On a rehabilitation trainer the helper lowers a carriage until its legs can be propped up. He needs a fixed mark on the frame that shows this height at a glance.

- The mark sits on the outer side of an upright steel tube, 32 mm in diameter, with its middle 651 mm above the floor.
- On the tube's inner side a slider moves up and down with the carriage. It is 28 mm tall where it is held, and reaches from 30 mm ahead of the tube's axis to 27 mm behind it; its front 10 mm rise 34 mm higher. The flat arm that holds it is also 28 mm tall, level with it, and runs on to 61 mm behind the axis. At the right height, mark and slider must line up.
- It must not shift over the machine's life. The tube is painted black after all steelwork on it is finished.
- No load except an occasional knock.
- Two per machine, 200 a year.

A mark that must never shift is best made part of the tube, so it is a mild steel plate, stitched on by welding before painting. A sticker or a clamp could be moved.

The plate is 28 mm tall, the same as the slider. The helper can then line up two upper and two lower edges, and needs no pointer or scale. It is 58 mm long and reaches out past both sides of the 32 mm tube about as far as the slider does. At the right height it therefore hides the slider from the side, all but its raised front, and the edges to line up are those of the slider's arm, which runs on behind the plate. The helper must look from the plate's own height: the arm lies 43 mm further in, so from above it seems too high.

It is laser-cut from 2.28 mm sheet, with 3 mm corner radii because it stands out where hands and clothes pass. Tumbling takes off the cut edge. It is finished in pale grey, so it shows against the black tube.

CAD program (build123d, mm):

```python
"""Park mark. Stitched across the outer side of the upright tube. The slider and its arm line up with it at the height where the legs can be propped up.

Origin in the middle of the plate's thickness and height, 651 mm above the floor and 17.14 mm outboard of the tube's axis; the front is -x, and z is up.
"""

import math
from build123d import *

T23 = 2.28
STEADY_H = 28
X, Y, Z = (1, 0, 0), (0, 1, 0), (0, 0, 1)


def view(axis, at=0):
    """The sketch plane across an axis: (y, z) across x, (x, z) across y, (x, y) across z."""
    return {X: Plane.YZ.offset(at), Y: Plane.XZ.offset(-at), Z: Plane.XY.offset(at)}[axis]


def outline(points, plane=Plane.XY):
    """A face through the corners (a, b) or (a, b, radius)."""
    ends = []
    for before, corner, after in zip(points[-1:] + points[:-1], points, points[1:] + points[:1]):
        p, radius = Vector(corner[:2]), corner[2] if len(corner) > 2 else 0
        a, b = (Vector(before[:2]) - p).normalized(), (Vector(after[:2]) - p).normalized()
        half = math.acos(a.dot(b)) / 2
        reach, crown = radius / math.tan(half), radius / math.sin(half) - radius
        ends.append((p + a * reach, p + (a + b).normalized() * crown, p + b * reach) if radius else (p, None, p))
    edges = []
    for (start, crown, end), following in zip(ends, ends[1:] + ends[:1]):
        if crown is not None:
            edges.append(Edge.make_three_point_arc(start, crown, end))
        if (following[0] - end).length > 1e-5:
            edges.append(Edge.make_line(end, following[0]))
    return plane * Face(Wire(edges))


def oblong(a0, a1, b0, b1, radius=0):
    return [(a0, b0, radius), (a1, b0, radius), (a1, b1, radius), (a0, b1, radius)]


def prism(axis, points, start, end, mode=Mode.ADD):
    """Extrudes an outline along an axis."""
    extrude(outline(points, view(axis, start)), end - start, dir=axis, mode=mode)


with BuildPart() as part:
    prism(Y, oblong(-30, 28, -STEADY_H / 2, STEADY_H / 2, 3), -T23 / 2, T23 / 2)

result = part.part
```
